An encoder lead leaves a motor's plastic end cover sideways and must turn toward the front at about 45 degrees. This part closes the exit from above, grips the lead's rubber bush and hides the bend.

Datum: the cover's flat ledge. x runs outward from the shaft axis, y across, z up from the ledge.
- Cover wall at x = 23.3, its top edge at z = 10.6; stay below that.
- Lead 5.5 mm across, its axis at y = 0, z = 2.6.
- Bush: 8.55 mm across when free, ending at x = 29; squeeze it to 8 mm. The ledge holds its lower part.
- From x = 29.3 a slot 6.6 mm wide in the ledge lets the lead down.
- The ledge's neck is 13 mm wide and ends at x = 40.2.
- M2.5 screws at (26.5, 16.5) and (26.5, −10.5), 150 N each.
- Splash water outside, up to about 100 °C.
- 100,000 a year.

The part is a hood with a crossbar, moulded in glass-filled PBT, which holds the bush's squeeze when warm.

The hood is 13 mm wide, like the neck under it, and 9.6 mm high. Over the bush it has an arch of 4 mm radius on the lead's axis, which presses the rubber from 8.55 to 8 mm. Past the bush the roof inside falls from 7.2 mm to 3 mm and steers the lead down into the slot. The side walls stay above 2 mm.

A bar 5.4 mm wide and 2.6 mm thick reaches both screws. It stands on 1 mm feet, 4.8 mm across, so the screws press at defined spots. The screws are not equally far from the lead, so the bar is longer on one side.

The tunnel is open below and at both ends. Its flanks lean 4 degrees, so the two mould halves can shut on each other there and no slide is needed.

CAD program (build123d, mm):

```python
"""Lead clamp."""

import functools
import math
from collections import namedtuple
from build123d import *

Screw = namedtuple("Screw", "d length")
FLANGE = 60
FRAME_L = 69.5
CLEARANCE = {2: 2.4, 2.5: 2.9, 3: 3.4}
CORNER_ALONG = 16.5  # y of the screw on the bar's longer side
CLAMP_SCREW = Screw(2.5, 12)
CLAMP_SCREW_X = 26.5
CLAMP_FAR_SCREW_Y = -10.5
BRACKET_T = 4.5
BRACKET_END = FRAME_L + BRACKET_T
COVER_AT = BRACKET_END
LEDGE_H = 3.4
NECK_W = 13
ENCODER_LEAD_AT = 80
ENCODER_BUSH_D = 8
CLAMP_AT = COVER_AT + LEDGE_H
CLAMP_FOOT = 1
FOOT_D = 4.8
CLAMP_BAR_W = 5.4
CLAMP_BAR_T = 2.6
CLAMP_BAR_END = 3.2  # beyond each screw
CLAMP_BAR_R = 1.5
CLAMP_HOOD = [(39.4, 0), (40.7, CLAMP_FOOT), (40.6, 4.6), (37.8, 6.9), (32, 9.2), (23.5, 9.6)]  # its back, as x and z
CLAMP_ROOM = [(29, 7.2), (31.4, 7.2), (36.7, 5.1), (39, 3.2), (42, 3)]  # its roof inside
MOULD_DRAFT = 1
SHUT_OFF = 4  # the lean of an opening's sides, where the mould's halves shut on each other
UP = (Align.CENTER, Align.CENTER, Align.MIN)


def tan(degrees):
    return math.tan(math.radians(degrees))


def polar(radius, degrees):
    return radius * math.cos(math.radians(degrees)), radius * math.sin(math.radians(degrees))


def upright(points):
    """A face in the XZ plane: a half section to revolve, or a side view to extrude."""
    return Face(Wire.make_polygon([(x, 0, z) for x, z in points]))


CLAMP_SCREWS = [(CLAMP_SCREW_X, CORNER_ALONG), (CLAMP_SCREW_X, CLAMP_FAR_SCREW_Y)]


def clamp_tunnel():
    """The way through the hood: a saddle for the bush, and then room for the lead."""
    top, centre = CLAMP_HOOD[-1][1], ENCODER_LEAD_AT - CLAMP_AT
    lean = top * tan(MOULD_DRAFT)
    side, rise = polar(ENCODER_BUSH_D / 2, SHUT_OFF)  # where the saddle's flanks leave its arch
    foot = side + (centre + rise) * tan(SHUT_OFF)
    with BuildPart() as tunnel:
        extrude(upright([(CLAMP_ROOM[0][0] - lean, 0), *CLAMP_ROOM, (CLAMP_ROOM[-1][0], 0)]), amount=NECK_W / 2, both=True)
        with BuildSketch(Plane.YZ):
            Trapezoid(ENCODER_BUSH_D + 4 * lean, top, 90 - SHUT_OFF, align=(Align.CENTER, Align.MIN))
        extrude(amount=FLANGE, mode=Mode.INTERSECT)
        with BuildSketch(Plane.YZ):
            with BuildLine():
                Polyline((-side, centre + rise), (-foot, 0), (foot, 0), (side, centre + rise))
                ThreePointArc((side, centre + rise), (0, centre + ENCODER_BUSH_D / 2), (-side, centre + rise))
            make_face()
        extrude(amount=CLAMP_ROOM[0][0] + 0.5, dir=(1, 0, 0))
    return tunnel.part


@functools.cache
def make_lead_clamp():
    """The hood over the encoder lead: it squeezes the bush into the cover's neck."""
    start, top = CLAMP_HOOD[-1][0], CLAMP_HOOD[-1][1]
    lean = top * tan(MOULD_DRAFT)
    (x, near), (_, far) = CLAMP_SCREWS
    with BuildPart() as clamp:
        extrude(upright([(start - lean, 0), *CLAMP_HOOD]), amount=NECK_W / 2, both=True)
        with BuildSketch(Plane.YZ):
            Polygon((-NECK_W / 2, 0), (NECK_W / 2, 0), (NECK_W / 2, CLAMP_FOOT), (NECK_W / 2 - lean, top), (lean - NECK_W / 2, top), (-NECK_W / 2, CLAMP_FOOT), align=None)
        extrude(amount=FLANGE, mode=Mode.INTERSECT)
        with BuildSketch(Plane.XY.offset(CLAMP_FOOT)):
            with Locations((x, (near + far) / 2)):
                RectangleRounded(CLAMP_BAR_W, near - far + 2 * CLAMP_BAR_END, CLAMP_BAR_R)
        extrude(amount=CLAMP_BAR_T)
        with Locations(*CLAMP_SCREWS):
            Cylinder(FOOT_D / 2, CLAMP_FOOT, align=UP)
            Hole(CLEARANCE[CLAMP_SCREW.d] / 2)
        add(clamp_tunnel(), mode=Mode.SUBTRACT)
    return clamp.part


result = make_lead_clamp()
```
